Please design the screw of a hand-cranked trailer jack. Take as datum the lower face of its thrust bearing, a 51101 (12 × 26 × 9 mm), against which the screw pushes upward with 8.9 kN.

Above the datum, the screw passes the bearing, a plate with a 12.2 mm hole and a bevel gear of 12.15 mm bore, whose front ends at 29.5 mm. The gear drives it through a loose 5 × 18 mm dowel pin with its axis at 20.4 mm. A crank rod crosses above, with its underside at 34.5 mm. Torque is 14.5 N·m in use and 37 N·m against a stop.

Below, it turns a nut 38 mm high, with a 5/8-8 Acme thread, left hand. The nut's thread starts under a recess 18 mm across and 7 mm deep. It needs 254 mm of travel with a positive stop at each end; a 6 × 30 mm spring pin may serve as the lower one. The leg is closed 367.8 mm below the datum. 50,000 a year, greased.

A long shank with one thick place is a cold-heading job, so the screw is headed from C45 wire and its thread rolled. The shank is 13.8 mm before rolling.

The upset collar, 22 mm across and 6 mm thick, backs the bearing above and stops the nut below. Under it 5 mm stays plain, where the rolling dies run out; the nut's recess clears that.

The journal is 11.95 mm, to slide into the bearing, and 30 mm long, which fills the gear and stays 4.5 mm below the crank. The pin's hole is 5.1 mm, so the pin slips in by hand. At 37 N·m the pin sees about 160 MPa in double shear.

The stop pin's axis lies at 6 + 38 + 254 + 3 = 301 mm, and the screw ends at 312 mm. On the 12.2 mm root, 8.9 kN gives 76 MPa. Buckling is estimated at about 30 kN.

The model, in CadQuery:

```python
"""Lead screw. The shoulder lies on z = 0."""

import cadquery as cq

INCH = 25.4
STROKE = 10 * INCH
CHAMFER = 0.8  # on the ends of rods
WASHER_T = 2.5
SCREW_PIN_D = 5
STOP_D = 6
BEARING_BORE = 12
BEARING_H = 9
CRANK_Z = 416
GEAR_BACK = 23
PLATE_T = 6
PLATE_TOP = CRANK_Z - GEAR_BACK - WASHER_T
PLATE_Z = PLATE_TOP - PLATE_T
SCREW_D = 5 / 8 * INCH
SHANK_D, RUN_OUT = 13.8, 5  # as it is before rolling, and stays under the collar
JOURNAL_D, JOURNAL_L = BEARING_BORE - 0.05, 30  # slides into the 51101 bearing
COLLAR_D, COLLAR_L = 22, 6  # backs the bearing, and stops the nut
SHOULDER_Z = PLATE_Z - BEARING_H
END_PLAY, PIN_SLIP = 0.4, SCREW_PIN_D + 0.1  # the screw's pin slides in its hole, and the gear's pocket keeps it there
SCREW_PIN_Z = PLATE_TOP + WASHER_T + END_PLAY + SCREW_PIN_D / 2
NUT_H = 38
STOP_AT, STOP_END = COLLAR_L + NUT_H + STROKE + STOP_D / 2, 11  # below the shoulder
SCREW_L = STOP_AT + STOP_END

screw = (
    cq.Workplane("XY")
    .circle(JOURNAL_D / 2).extrude(JOURNAL_L)
    .faces("<Z").workplane().circle(COLLAR_D / 2).extrude(COLLAR_L)
    .faces("<Z").workplane().circle(SHANK_D / 2).extrude(RUN_OUT)
    .faces("<Z").workplane().circle(SCREW_D / 2).extrude(SCREW_L - COLLAR_L - RUN_OUT)
    .faces(">Z").edges().chamfer(CHAMFER)
)
for d, z in ((PIN_SLIP, SCREW_PIN_Z - SHOULDER_Z), (STOP_D, -STOP_AT)):
    screw = screw.cut(cq.Workplane("XZ").center(0, z).circle(d / 2).extrude(COLLAR_D, both=True))

result = screw
```
